- Guards the hot exhaust bend on the right of a small helicopter's rear engine against hands and knocks.
- Datum: x forward from the mast, z up from the floor, y outward from the centre plane.
- Two posts carry it, at x -104, z 392 and x -215, z 465. Their end faces are at y 103.1, with M4 threads.
- The wrapped exhaust pipe reaches y 98 and leaves upward and forward.
- Behind the engine, a cylinder cover has its flank at y 55.
- A fuel tank begins at x -76.
- A 12.7 mm brace passes outside. Its inner side is at y 114 where x is -241.
- Hot air must escape. Outdoors, with engine vibration.
- 20 a year.

A guard over a hot pipe wants metal, and one that folds without cracking: 5052-H32 sheet, 0.91 mm thick, laser-cut, bent and painted.

The main face lies on the two posts, so its outside is at y 104. That leaves 5 mm to the wrapped pipe and nearly 10 mm to the brace. It covers x -241 to -90 and z 360 to 503, and stops 14 mm short of the tank.

Flanges turn inward along the bottom and the rear, on 1.5 mm inside radii. They stiffen the thin sheet and close the sides a hand would reach. Both end at y 57, 2 mm clear of the cylinder cover. The top and front stay open, for the pipe and the hot air. The two flanges stop short of their common corner, so each folds freely.

Two 4.5 mm holes take the post screws. Four 1 mm slits outline an oblong hatch that stays joined at its corners.

The model, in CadQuery:

```python
"""Cowl right. Here y points to the left, so the cowl lies at negative y: its outside is at y -104."""

import cadquery as cq

CLEAR = {3: 3.4, 4: 4.5, 5: 5.5, 6: 6.6}
COWL_X, COWL_Y, COWL_Z, COWL_IN, COWL_T, COWL_BEND = (-241, -90), 104, (360, 503), 57, 0.91, 1.5
COWL_POSTS = [(-104, 392), (-215, 465)]
HATCH, HATCH_SEAM, HATCH_BRIDGE = (-174, -128, 391, 420), 1, 3

(rear, front), (low, top), r = COWL_X, COWL_Z, COWL_BEND + COWL_T
outside, inside = -COWL_Y, -COWL_Y + COWL_T

# The outline of an oblong hatch, which hangs in the cowl by its corners.
x0, x1, z0, z1 = HATCH
hatch_x, hatch_z = (x0 + x1) / 2, (z0 + z1) / 2

cowl = (
    cq.Workplane("XZ", origin=(0, outside, 0))
    .moveTo(rear + r, low + r)
    .rect(front - rear - r, top - low - r, centered=False)
    .extrude(-COWL_T)
    .pushPoints(COWL_POSTS)
    .circle(CLEAR[4] / 2)
    .cutBlind(-COWL_T)
    .pushPoints([(hatch_x, z0), (hatch_x, z1)])
    .rect(x1 - x0 - 2 * HATCH_BRIDGE, HATCH_SEAM)
    .cutBlind(-COWL_T)
    .pushPoints([(x0, hatch_z), (x1, hatch_z)])
    .rect(HATCH_SEAM, z1 - z0 - 2 * HATCH_BRIDGE)
    .cutBlind(-COWL_T)
)

# Its flanges turn in at the bottom and the rear.
bottom_flange = (
    cq.Workplane("YZ", origin=(rear + r + 2, 0, 0))
    .moveTo(-COWL_IN, low)
    .lineTo(outside + r, low)
    .tangentArcPoint((outside, low + r), relative=False)
    .lineTo(outside, low + r + 1)
    .lineTo(inside, low + r + 1)
    .lineTo(inside, low + r)
    .tangentArcPoint((outside + r, low + COWL_T), relative=False)
    .lineTo(-COWL_IN, low + COWL_T)
    .close()
    .extrude(front - (rear + r + 2))
)
rear_flange = (
    cq.Workplane("XY", origin=(0, 0, low + r + 2))
    .moveTo(rear, -COWL_IN)
    .lineTo(rear, outside + r)
    .tangentArcPoint((rear + r, outside), relative=False)
    .lineTo(rear + r + 1, outside)
    .lineTo(rear + r + 1, inside)
    .lineTo(rear + r, inside)
    .tangentArcPoint((rear + COWL_T, outside + r), relative=False)
    .lineTo(rear + COWL_T, -COWL_IN)
    .close()
    .extrude(top - (low + r + 2))
)

result = cowl.union(bottom_flange).union(rear_flange)
```
